Behind a robot's base we need a sealed housing for its plugs and electronics, 1,000 a year, IP67, washed down. Positions are y from the centreline, positive to the robot's left, and z above the robot's feet.

- Base: opening 300 mm wide, z 20 to 165; 1.5 mm gasket; M6 screws at (±171, 30), (±171, 145), (±70, 184).
- Outer wall: power socket at (75, 118), 44 mm barrel, M4 on a 50 mm square; signal socket at (112, 48), 24 mm barrel, M3 on a 28 mm square; M12 × 1.5 air unions at (30, 45) and (62, 45).
- Six push-in buttons at z 137, 16 mm apart about y −62, for 10 mm holes in an 8 mm wall; guard screws M4 at y −5 and −119.
- Inside, 20 mm from the outer face: boards 124 × 76 at (−62, 66) and 124 × 44 at (−62, 132), six M3 each, 5 mm from the edges; battery, M3 at (24, 75) and (24, 145); M6 earth stud, 2 mm further in, at (124, 100).

With so many posts, pads and threads in one sealed box, a casting beats welded sheet, and 1,000 a year pays for a metal die. I choose gravity die-cast A356, painted.

The box is a tapered cup, 108.5 mm deep from gasket face to outer face, with 6 mm side walls and an 8 mm flange for the six screws. The inside draws toward the gasket face and the outside away from it, so the die needs no slides. The two end faces are milled flat, and the posts are spot faced.

The outer wall is 8 mm thick where the buttons push in. That is too thin for a blind M4 thread, so pads inside thicken it to 15 mm behind both sockets and the guard screws. Their threads are 7.5 to 9.5 mm deep and let no water through. The boards and the battery stand on cast posts, with their M3 threads blind as well.

CAD program (build123d, mm):

```python
"""Connector housing. x points forward from the robot's swing axis, y to its left, z up from its feet; the base's rear face lies at x = -272."""

import math
from collections import namedtuple
from functools import cache
from build123d import *

UP = (0, 0, 1)
FORE = (1, 0, 0)
AFT = (-1, 0, 0)
LEFT = (0, 1, 0)
STOCK = 3
DRAFT = 2
LEAD_IN = 0.8  # chamfer at the mouth of a seat
DRILL_POINT = 140
PITCH = {3: 0.5, 4: 0.7, 5: 0.8, 6: 1, 8: 1.25, 10: 1.5, 12: 1.75, 14: 2, 16: 2}
FINE_PITCH = 1.5  # of DIN 908 plugs, EN 60423 glands and bulkhead unions
CLEARANCE = {3: 3.4, 4: 4.5, 5: 5.5, 6: 6.6, 8: 9, 10: 11, 12: 13.5, 14: 15.5, 16: 18}
BASE_REAR = -272
HOOD_FLANGE = [(-182, 6), (182, 6), (182, 160), (146, 194), (-146, 194), (-182, 160)]
HOOD_CUP = [(-160, 10), (160, 10), (160, 150), (136, 174), (-136, 174), (-160, 150)]
HOOD_SCREWS = [(s * y, z) for s in (1, -1) for y, z in ((171, 30), (171, 145), (70, 184))]
GASKET = 1.5
HOOD_WALL, HOOD_FLANGE_THICK, HOOD_REAR = 6, 8, -382
HOOD_FRONT = BASE_REAR - GASKET
POWER_SOCKET, SIGNAL_SOCKET, AIR_INLETS = (75, 118), (112, 48), [(30, 45), (62, 45)]  # y, z on the rear wall
Socket = namedtuple("Socket", "d flange screws screw")
M40_SOCKET, M23_SOCKET = Socket(44, 62, 50, 4), Socket(24, 38, 28, 3)
BOARD_X = -362
BOARD_LENGTH = 124
BOARD_HOLE_INSET = 5
BOARD_Y, MEASURING_Z, MEASURING_WIDTH, BRAKE_Z, BRAKE_WIDTH = -62, 66, 76, 132, 44
BUTTON_PITCH, BUTTON_ROW = 16, 5
BUTTON_HOLE = 10
GUARD_SCREWS = [(57, 0), (-57, 0)]
HOOD_PAD_X = HOOD_REAR + 15  # pads inside the rear wall keep the socket and guard threads blind; the air threads go through
HOOD_STUD = (BOARD_X + 2, 124, 100)
BATTERY_AT = (BOARD_X, 24, 110)
BATTERY_SCREWS = [(0, 35), (0, -35)]


def facing(at, way, turn=0):
    """A place whose z points along way."""
    return Plane(tuple(at), x_dir=LEFT if way[0] else FORE, z_dir=way).location * Rot(0, 0, turn)


def point(place, *at):
    return tuple((place * Pos(*at)).position)


def at_x(x):
    return Plane.YZ.offset(x)


def corners(u0, u1, v0, v1):
    return [(u0, v0), (u1, v0), (u1, v1), (u0, v1)]


def neighbours(points):
    return zip([points[-1], *points], points, [*points[1:], points[0]])


def inset(points, by):
    """The polygon with each side moved inward."""
    hand = math.copysign(1, sum(p[0] * q[1] - q[0] * p[1] for _, p, q in neighbours(points)))
    moved = []
    for a, p, b in neighbours([Vector(p) for p in points]):
        m, n = (Vector(0, 0, hand).cross(side.normalized()) for side in (p - a, b - p))
        moved.append(tuple(p + (m + n) * by / (1 + m.dot(n)))[:2])
    return moved


def outline(points, radius=0):
    with BuildSketch() as sketch:
        with BuildLine():
            Polyline(*points, close=True)
        make_face()
        if radius:
            fillet(sketch.vertices(), radius)
    return sketch.sketch.face()


def lofted(plane, rows, radius=0):
    """A solid with straight sides through (level, polygon) rows."""
    return Solid.make_loft([(plane(level) * outline(points, radius)).outer_wire() for level, points in rows], ruled=True)


def drafted(plane, points, low, high, parting, radius=0, draft=DRAFT):
    """A web from low to high that is largest at the parting; a negative draft gives a window."""
    levels = sorted({low, high, min(max(parting, low), high)})
    return lofted(plane, [(v, inset(points, abs(v - parting) * math.tan(math.radians(draft)))) for v in levels], radius)


def revolved(profile, at=(0, 0, 0), way=UP):
    """A solid of revolution from (radius, height) points."""
    return facing(at, way) * Solid.revolve(Plane.XZ * outline(profile), 360, Axis.Z)


def boss(at, way, d, depth, stock=STOCK):
    """A drafted round pad whose finished top lies at the point."""
    return revolved([(0, -depth), (d / 2 + (depth + stock) * math.tan(math.radians(DRAFT)), -depth), (d / 2, stock), (0, stock)], at, way)


class Seat(namedtuple("Seat", "name spots way d height cored fit island", defaults=[0, 0, 0])):
    """A round milled face or bore with its floor at each spot. cored: the hole that is there already; fit: the length that locates; island: a spigot left standing."""

    def shape(self):
        r, inner = self.d / 2, self.island / 2
        if self.island:
            return revolved([(inner, 0), (r, 0), (r, self.height), (0, self.height), (0, self.fit), (inner - LEAD_IN, self.fit), (inner, self.fit - LEAD_IN)])
        mouth = [(r, self.fit - LEAD_IN), (r + LEAD_IN, self.fit), (r + LEAD_IN, self.height)] if self.fit else [(r, self.height)]
        return revolved([(0, 0), (r, 0), *mouth, (0, self.height)])


class Flat(namedtuple("Flat", "name spots way length width height radius", defaults=[32])):
    """A milled rectangle or keyway with its floor at each spot."""

    def shape(self):
        with BuildSketch() as plan:
            if self.length == 2 * self.radius:
                SlotOverall(self.width, self.length, rotation=90)
            else:
                RectangleRounded(self.length, self.width, self.radius)
        return Solid.extrude(plan.sketch.face(), (0, 0, self.height))


class Holes(namedtuple("Holes", "name spots way d depth kind spot fine tip", defaults=["drill", None, False, DRILL_POINT])):
    """Drilled, tapped or reamed holes below each spot. spot: diameter and height of a spot face or counterbore above it."""

    @property
    def pitch(self):
        return FINE_PITCH if self.fine else PITCH[self.d]

    @property
    def drill(self):
        """Diameter and full depth of the drilled hole."""
        if self.kind == "tap":
            return round(self.d - self.pitch, 1), self.depth + 2 * self.pitch
        return {"ream": (self.d - 0.2, self.depth + 1), "ream to the floor": (self.d - 0.2, self.depth)}.get(self.kind, (self.d, self.depth))

    def shape(self):
        (d, depth), r = self.drill, self.d / 2
        tip = [(0, -depth - d / 2 / math.tan(math.radians(self.tip / 2)))] + ([(d / 2, -depth), (d / 2, -self.depth)] if depth > self.depth else [])
        top = [(r, 0), (self.spot[0] / 2, 0), (self.spot[0] / 2, self.spot[1]), (0, self.spot[1])] if self.spot else [(r, 1), (0, 1)]
        return revolved([*tip, (r, -self.depth), *top])


def machine(cuts):
    """Takes the listed cuts out of the part that is being built."""
    for cut in cuts:
        tool = cut.shape()
        add([facing(spot, cut.way) * tool for spot in cut.spots], mode=Mode.SUBTRACT)


def named(cuts, name):
    return next(cut for cut in cuts if cut.name == name)


def centred(length, width):
    return corners(-length / 2, length / 2, -width / 2, width / 2)


def board_holes(width):
    return [(u * (BOARD_LENGTH / 2 - BOARD_HOLE_INSET), v * (width / 2 - BOARD_HOLE_INSET)) for u in (-1, 0, 1) for v in (-1, 1)]


def socket_cuts(name, socket, at):
    return [Seat(f"{name} bore", [(HOOD_PAD_X + 1, *at)], AFT, socket.d + 1, HOOD_PAD_X - HOOD_REAR + 2),
            Holes(f"{name} threads", [(HOOD_REAR, at[0] + y, at[1] + z) for y, z in centred(socket.screws, socket.screws)], AFT, socket.screw, 2 * socket.screw + 1.5, "tap")]


BOARD_POSTS = [(BOARD_X, BOARD_Y + y, z0 + z) for z0, width in ((MEASURING_Z, MEASURING_WIDTH), (BRAKE_Z, BRAKE_WIDTH)) for y, z in board_holes(width)]
BOARD_POSTS += [(BOARD_X, BATTERY_AT[1] + y, BATTERY_AT[2] + z) for y, z in BATTERY_SCREWS]
BUTTONS = [((k - 2.5) * BUTTON_PITCH, BUTTON_ROW) for k in range(6)]
GUARD_AT = (HOOD_REAR, BOARD_Y, BRAKE_Z + BUTTON_ROW)
HOOD_CUTS = [
    Flat("joint face", [(HOOD_FRONT, 0, 100)], FORE, 400, 224, 2 * STOCK),
    Holes("board threads", BOARD_POSTS, FORE, 3, 8, "tap", (16, STOCK + 1)),
    Holes("earth thread", [HOOD_STUD], FORE, 6, 13, "tap", (20, STOCK + 1)),
    Flat("socket face", [(HOOD_REAR, 0, 92)], AFT, 340, 190, STOCK + 1),
    *socket_cuts("power socket", M40_SOCKET, POWER_SOCKET),
    *socket_cuts("signal socket", M23_SOCKET, SIGNAL_SOCKET),
    Holes("air threads", [(HOOD_REAR, y, z) for y, z in AIR_INLETS], AFT, 12, 12, "tap", fine=True),
    Holes("button holes", [(HOOD_REAR, BOARD_Y + y, BRAKE_Z + z) for y, z in BUTTONS], AFT, BUTTON_HOLE, 9),
    Holes("guard threads", [point(facing(GUARD_AT, AFT), *at, 0) for at in GUARD_SCREWS], AFT, 4, 9.5, "tap"),
    Holes("screw holes", [(HOOD_FRONT, y, z) for y, z in HOOD_SCREWS], FORE, CLEARANCE[6], HOOD_FLANGE_THICK + 1)]


def hood_cup(wall):
    rear = HOOD_REAR - STOCK + (wall + STOCK + 2 if wall else 0)
    return lofted(at_x, [(rear, inset(HOOD_CUP, wall + 10)), (rear + 8, inset(HOOD_CUP, wall + 4)), (HOOD_FRONT + STOCK, inset(HOOD_CUP, wall))], 18 - wall)


@cache
def hood_skin():
    with BuildPart() as part:
        add(drafted(at_x, HOOD_FLANGE, HOOD_FRONT - HOOD_FLANGE_THICK, HOOD_FRONT + STOCK, HOOD_FRONT + STOCK, 10))
        add(hood_cup(0))
    return part.part


@cache
def hood_room():
    with BuildPart() as part:
        add(hood_cup(HOOD_WALL))
        add([boss(HOOD_STUD, FORE, 16, 18), *(boss(at, FORE, 9, 16) for at in BOARD_POSTS)], mode=Mode.SUBTRACT)
        add([Pos(0, *at) * drafted(at_x, centred(socket.flange + 8, socket.flange + 8), HOOD_REAR, HOOD_PAD_X, HOOD_REAR, 8)
             for socket, at in ((M40_SOCKET, POWER_SOCKET), (M23_SOCKET, SIGNAL_SOCKET))], mode=Mode.SUBTRACT)
        add([boss((HOOD_PAD_X, y, z), FORE, 16, 10, 0) for _, y, z in named(HOOD_CUTS, "guard threads").spots], mode=Mode.SUBTRACT)
    return part.part


@cache
def make_connector_housing():
    with BuildPart() as part:
        add(hood_skin())
        add(hood_room(), mode=Mode.SUBTRACT)
        machine(HOOD_CUTS)
    return part.part


result = make_connector_housing()
```
